Sprayed lines on grass need a clean edge, so a part on each side of the spray rolls along the turf and masks it. It is centred on a spindle spigot 12 mm in diameter and 1.3 mm long, and clamped against a 32 mm flange by an M5 screw with a 20 mm washer. The bearing housing beside it is 60 mm across and must stay at least 40 mm above the turf. Raised, the axle stands 122 mm above the ground, and 35 mm must remain free below the part. At the turf, the spray reaches up to 17 mm ahead of and behind the point under the axle. Paint dries on it and gets scraped off; 2,000 a year.

The limits allow a diameter between 140 and 174 mm. Bigger is better for masking, since a round edge rises away from the turf ahead of and behind its contact point. At 156 mm the edge is less than 2 mm up where the spray ends, which the grass itself closes. The housing stays 48 mm above the turf, and 44 mm is free when the disc is raised.

A plain flat disc of 1.5 mm 304 stainless does the job. It is thin enough to part the grass instead of flattening a track, and it can be scraped clean without losing a coating.

The 12.2 mm bore fits the spigot. The sheet is 0.2 mm thicker than the spigot is long, so the washer clamps the disc and not the spindle. It is laser-cut and needs no other forming.

CAD program (build123d, mm):

```python
"""Edge disc."""

from build123d import *

DISC_D = 156
DISC_T = 1.5
SPIGOT_D = 12


def outline(*corners):
    """A flat face through its corners. A corner is a point, or (point, radius)."""
    rounded = [c if len(tuple(c)) == 2 and not isinstance(tuple(c)[0], (int, float)) else (c, 0) for c in corners]
    face = Face(Wire.make_polygon([Vector(point) for point, _ in rounded]))
    for point, radius in rounded:
        if radius:
            face = face.fillet_2d(radius, [face.vertices().sort_by_distance(Vector(point))[0]])
    return face


def revolved(*corners, mode=Mode.ADD):
    """Revolves a half section about z. A corner is (diameter, z), or (diameter, z, chamfer)."""
    points, section = [Vector(d / 2, 0, z) for d, z, *_ in corners], []
    for k, (point, (_, _, *chamfered)) in enumerate(zip(points, corners)):
        beside = (points[k - 1], points[(k + 1) % len(points)])
        section += [point + (other - point).normalized() * chamfered[0] for other in beside] if chamfered else [point]
    revolve(outline(*section), Axis.Z, mode=mode)


def tube(d, bore, low, high):
    revolved((bore, low), (d, low), (d, high), (bore, high))


with BuildPart() as disc:
    tube(DISC_D, SPIGOT_D + 0.2, -DISC_T, 0)

result = disc.part
```
